The left end of a sewing machine's head is open, and behind it run a crank, links and a swinging frame. We need a cover that keeps fingers, thread and lint out and comes off for setting work. The head's end is a flat machined face 154.5 mm high. It is 54 mm wide at the bottom, 86 mm at 75 mm up and about 50 mm at the top, with flanks curved to a 184 mm radius, 11 mm top corners and 4 mm bottom corners. A rib 2 mm high and 1.2 mm proud runs along the front flank and meets the face 105 mm above the bottom edge. Two M4 threads, 8 mm deep, lie 16 and 138 mm above the bottom edge, both 4 mm behind the centre line. Nothing inside stands out past the face. Cloth brushes along the outside all day, so nothing may catch it. There is some oil mist, and the head is painted. We build 400 machines a year.

The cover carries no load, so it should be light, follow the curved head and have no edge that catches cloth. A folded sheet can't take that shape simply, and a die-casting tool is a lot of money for 400 a year. I sand-cast it in aluminium, face the joint, drill it and paint it.

It stands 9 mm out from the head, and its edge curves inward by 12 mm over that depth, 6 mm along the bottom, so cloth slides off. The inside is hollowed to leave walls of 4 mm. At the two screws, bosses of 6 mm radius run down to the joint face and join the nearest edge, so tightening doesn't bend the shell. The holes are 4.5 mm, countersunk to 9 mm, and the M4 heads lie flush. A band 10 mm high stands 1.2 mm proud on both flanks, as a grip for pulling the cover off. Square edges standing 1.2 mm out would catch cloth, and rounding them to 1 mm would leave a square step of 0.2 mm at their foot, so all the band's edges are rounded to 2 mm. The upper, lower and outer ones are rounded on the pattern, and the edge at the joint is filed to the same radius after facing. This bares the square end of the head's rib, which meets the band's upper corner on the front flank, so I ask the head's designer to have that end filed to 2 mm as well.

CAD program (FreeCAD, mm):

```python
"""Head cover.

x counts from the head's centre line toward its front, y up from a level 68 mm below its bottom edge, z out from the joint face.
"""

import FreeCAD as App
import Part
from FreeCAD import Vector
from math import acos, cos, hypot, pi, radians, sin, sqrt, tan

STOCK = 2.5
SINK = {3: 6.8, 4: 9}
MID = 10
FACE_X = -22
HEAD_Z = 68
TOP_Z = 222.5
FLANK_R, FLANK_Z, FLANK_HALF, SHOULDER_R = 184, 143, 43, 11
FACE_SCREWS, FACE_COVER_T = [(14, 206), (14, 84)], 9
RIB_LINE = [(FACE_X - STOCK, 173), (126, 181), (126, 176)]


def web(height, a, b):
    """Two round eyes (x, y, radius), joined by tangents."""
    dx, dy = b[0] - a[0], b[1] - a[1]
    span = hypot(dx, dy)
    lean = acos((a[2] - b[2]) / span)

    def rim(eye, turn):
        x, y, r = eye
        ux, uy = dx / span, dy / span
        return Vector(
            x + r * (ux * cos(turn) - uy * sin(turn)),
            y + r * (uy * cos(turn) + ux * sin(turn)),
            height,
        )

    outline = [
        Part.LineSegment(rim(a, -lean), rim(b, -lean)),
        Part.Arc(rim(b, -lean), rim(b, 0), rim(b, lean)),
        Part.LineSegment(rim(b, lean), rim(a, lean)),
        Part.Arc(rim(a, lean), rim(a, pi), rim(a, -lean)),
    ]
    return Part.Wire([curve.toShape() for curve in outline])


def flank(z, inset=0):
    """Half the head's width at this height."""
    return sqrt((FLANK_R - inset) ** 2 - (z - FLANK_Z) ** 2) - FLANK_R + FLANK_HALF


def rounding(point, along, inset, r):
    """Three points of the arc from a straight edge, through point and outward along, into the flank."""
    centre = Vector(FLANK_HALF - FLANK_R, FLANK_Z, point.z)
    along = Vector(along).normalize()
    inward = Vector(-along.y, along.x, 0) * (1 if point.y < FLANK_Z else -1)
    rise = (point - centre).dot(inward) + r
    reach = inward * rise + along * sqrt((FLANK_R - inset - r) ** 2 - rise**2)
    middle = centre + reach
    outward = Vector(reach).normalize()
    halfway = (outward - inward).normalize()
    return [middle - inward * r, middle + halfway * r, middle + outward * r]


def barrel(height, inset=0, low=HEAD_Z - 8, corner=4):
    """The head's outline, about its centre line."""
    top = TOP_Z - inset
    shoulder = flank(top - 0.7, inset)
    peak = Vector(0, top, height)
    foot_arc = rounding(Vector(0, low, height), Vector(1, 0, 0), inset, corner)
    shoulder_arc = rounding(peak, Vector(shoulder, -0.7, 0), inset, max(SHOULDER_R - inset, 5))

    right = foot_arc + [Vector(FLANK_HALF - inset, FLANK_Z, height)] + shoulder_arc[::-1]
    left = [Vector(-p.x, p.y, p.z) for p in reversed(right)]
    outline = [
        Part.LineSegment(peak, left[0]),
        Part.Arc(left[0], left[1], left[2]),
        Part.Arc(left[2], left[3], left[4]),
        Part.Arc(left[4], left[5], left[6]),
        Part.LineSegment(left[6], right[0]),
        Part.Arc(right[0], right[1], right[2]),
        Part.Arc(right[2], right[3], right[4]),
        Part.Arc(right[4], right[5], right[6]),
        Part.LineSegment(right[6], peak),
    ]
    return Part.Wire([curve.toShape() for curve in outline])


def face_body(inset=0, start=-STOCK):
    sections = [
        barrel(
            start + (FACE_COVER_T - inset - start) * share,
            inset + step,
            HEAD_Z + 0.5 + inset + step / 2,
        )
        for share, step in ((0, -0.1), (0.35, 0.3), (0.62, 1.5), (0.83, 4), (0.95, 7.5), (1, 12))
    ]
    return Part.makeLoft(sections, True, False, False, 8)


FACE_HOLES = [(MID - y, z) for y, z in FACE_SCREWS]

# finger grips, rounded all round so that cloth slides over them; the edge at the joint is filed after facing
grip_y = RIB_LINE[0][1] - 4
grip_h = FACE_COVER_T - STOCK
grip_top = 5 - grip_h * tan(radians(3))
profile = Part.makePolygon(
    [
        Vector(-50, grip_y - 5, 0),
        Vector(-50, grip_y + 5, 0),
        Vector(-50, grip_y + grip_top, grip_h),
        Vector(-50, grip_y - grip_top, grip_h),
        Vector(-50, grip_y - 5, 0),
    ]
)
grips = Part.Face(profile).extrude(Vector(100, 0, 0)).common(face_body(-1.2))
grips = grips.makeFillet(2, grips.Edges)
body = face_body().fuse(grips).removeSplitter()

hollow = face_body(4, -STOCK - 1)
swell = 20 * tan(radians(3))
for x, z in FACE_HOLES:
    far = z + 20 * (1 if z > FLANK_Z else -1)
    boss = Part.makeLoft(
        [
            web(-5, (x, z, 6), (x, far, 7)),
            web(15, (x, z, 6 + swell), (x, far, 7 + swell)),
        ],
        True,
        True,
    )
    hollow = hollow.cut(boss)

below = Part.makeBox(200, 300, 10, Vector(-100, FLANK_Z - 150, -10))
cover = body.cut(hollow).cut(below)

for x, z in FACE_HOLES:
    sink_r = SINK[4] / 2
    drill = Part.makeCylinder(4.5 / 2, 2 * FACE_COVER_T, Vector(x, z, -FACE_COVER_T))
    sink = Part.makeCone(0, sink_r, sink_r, Vector(x, z, FACE_COVER_T - sink_r))
    cover = cover.cut(drill).cut(sink)

result = cover.removeSplitter()
Part.show(result)
```
